Each arm of a toy robot hangs on a hub that rocks 12 degrees each way, and the same hub has to serve both shoulders. Distances run outward along the shoulder's axis from the robot's middle plane.

The trunk carries the hub from 54 to 71.5 mm in an ABS seat that tapers outward with the hub's draft, from 14.2 to 13.9 mm. From 71.7 to 91.4 mm the arm's shell turns on it by hand. From 91.7 to 95.7 mm sits a notched wheel with a hexagonal hole, 8.05 across flats, which must turn with the hub and be held on by a washer-head screw.

A vertical rod, which moves 4.2 mm up and down from its middle place, drives the hub. Its fork reaches from 18.6 to 25.4 mm in front of the axis and from 42.5 to 50.3 mm along it, and is 5.2 mm high inside. The notched wheel lets go at 0.35 N m. The worst pull on the arm is 90 N across the axis at 110 mm. We need 120,000 a year.

Two bearings in ABS shells and a pin in a sliding fork call for acetal, and journal, crank and hexagon can all be drawn along the axis, so it is one injection moulding.

The journal tapers from 14 mm at its inner end to 13.6 mm where it leaves the trunk, about 0.2 mm under its seat all along, with a 10 mm bore that keeps the wall near 2 mm. The 90 N pull bends it most where it leaves the trunk: 90 x 38.5 = 3,465 N mm over 189 mm³, about 18 MPa.

Inside the trunk a flange 21 mm across and 3 thick keeps the hub from being pulled out. It extends into the crank, with a 5 mm pin 20 mm from the axis. At 0.35 N m the pin sees 17.5 N, so it can be cored with a 2 mm hole.

The outer end is a hexagon, 8 mm across flats and 4 long, as thick as the wheel. A 2.1 mm pilot in it takes a 2.6 mm tapping screw. The crank points straight forward and the part is the same above and below, so it fits either side.

The model, in build123d:

```python
"""Shoulder hub. A journal along X with the crank on its inner end and a hexagon for the detent wheel on its outer end."""

import math
from build123d import *

DRAFT = 1.0
PIN_DRAFT = 0.7
CORE_DRAFT = 0.6
SEAM = 90
PILOT_D = 2.1
SHOULDER_CRANK = 20
CRANK_PIN_D = 5
HUB_X, HUB_D, HUB_END, HUB_HEX = 53.7, 14, 91.7, 8
DETENT_THICK = 4
Z = Vector(0, 0, 1)
SPOT = {"X": lambda u, v, w: Vector(w, u, v), "Y": lambda u, v, w: Vector(u, w, v), "Z": lambda u, v, w: Vector(u, v, w)}
CUT = Mode.SUBTRACT


def sin(a):
    return math.sin(math.radians(a))


def cos(a):
    return math.cos(math.radians(a))


def tan(a):
    return math.tan(math.radians(a))


def outline(axis, points, w, grow=0.0):
    """A closed wire through corners (u, v) or (u, v, radius) at the level w, moved outward by grow."""
    corners = [Vector(p[0], p[1]) for p in points]
    hand = math.copysign(1, sum(a.cross(b).Z for a, b in zip(corners, corners[1:] + corners[:1])))
    arcs, edges = [], []
    for k, (c, p) in enumerate(zip(corners, points)):
        a, b = (c - corners[k - 1]).normalized(), (corners[(k + 1) % len(corners)] - c).normalized()
        turn = math.atan2(a.cross(b).Z, a.dot(b))
        out = (a + b).normalized().cross(Z) * hand
        c, r = c + out * (grow / math.cos(turn / 2)), p[2] if len(p) > 2 else 0
        way = math.copysign(1, turn * hand)
        r = r and max(r + way * grow, 0.1)
        run = r * math.tan(abs(turn) / 2)
        arcs.append([SPOT[axis](q.X, q.Y, w) for q in (c - a * run, c - out * (way * r * (1 / math.cos(turn / 2) - 1)), c + b * run)])
    for arc, after in zip(arcs, arcs[1:] + arcs[:1]):
        if (arc[2] - arc[0]).length > 1e-5:
            edges.append(Edge.make_three_point_arc(*arc))
        if (after[0] - arc[2]).length > 1e-5:
            edges.append(Edge.make_line(arc[2], after[0]))
    return Wire(edges)


def slab(axis, points, w0, w1, draft=DRAFT, grow=0.0):
    """An outline extruded from w0, where it has its size, to w1; it narrows by the draft (widens, if that is negative)."""
    base = outline(axis, points, w0, grow)
    if not draft:
        return Solid.extrude(Face(base), SPOT[axis](0, 0, w1 - w0))
    return Solid.make_loft([base, outline(axis, points, w1, grow - abs(w1 - w0) * tan(draft))], ruled=True)


def turned(axis, u, v, profile):
    """A profile of (diameter, level) pairs, revolved about the line through (u, v). It is closed over the axis."""
    ends = [(0, profile[0][1])] * bool(profile[0][0]) + list(profile) + [(0, profile[-1][1])] * bool(profile[-1][0])
    spots = [SPOT[axis](u + d / 2 * cos(SEAM), v + d / 2 * sin(SEAM), w) for d, w in ends]
    return Solid.revolve(Face(Wire.make_polygon(spots)), 360, Axis(SPOT[axis](u, v, 0), SPOT[axis](0, 0, 1)))


def post(axis, u, v, d, w0, w1, draft=PIN_DRAFT):
    """A round post or hole of diameter d at w0; it narrows toward w1 by the draft (widens, if that is negative)."""
    return turned(axis, u, v, [(d, w0), (d - 2 * abs(w1 - w0) * tan(draft), w1)])


def hexagon(across):
    return [(across / 2 / cos(30) * cos(a), across / 2 / cos(30) * sin(a)) for a in range(0, 360, 60)]


face, end = HUB_X - 3, HUB_END + DETENT_THICK
with BuildPart() as part:
    with BuildSketch(Plane.YZ.offset(face)):
        Circle(10.5)
        with Locations((-SHOULDER_CRANK / 2, 0)):
            SlotCenterToCenter(SHOULDER_CRANK, 10)
    extrude(amount=HUB_X - face)
    add([post("X", 0, 0, HUB_D, HUB_X, HUB_END, CORE_DRAFT), post("X", -SHOULDER_CRANK, 0, CRANK_PIN_D, face, face - 7.5, CORE_DRAFT)])
    add(slab("X", hexagon(HUB_HEX), HUB_END, end, CORE_DRAFT))
    add([
        post("X", 0, 0, HUB_D - 4, face - 1, HUB_END - 3, CORE_DRAFT),
        post("X", -SHOULDER_CRANK, 0, 2, face - 8, face, CORE_DRAFT),
        post("X", 0, 0, PILOT_D, end + 0.5, HUB_END - 4, CORE_DRAFT),
    ], mode=CUT)

result = part.part
```
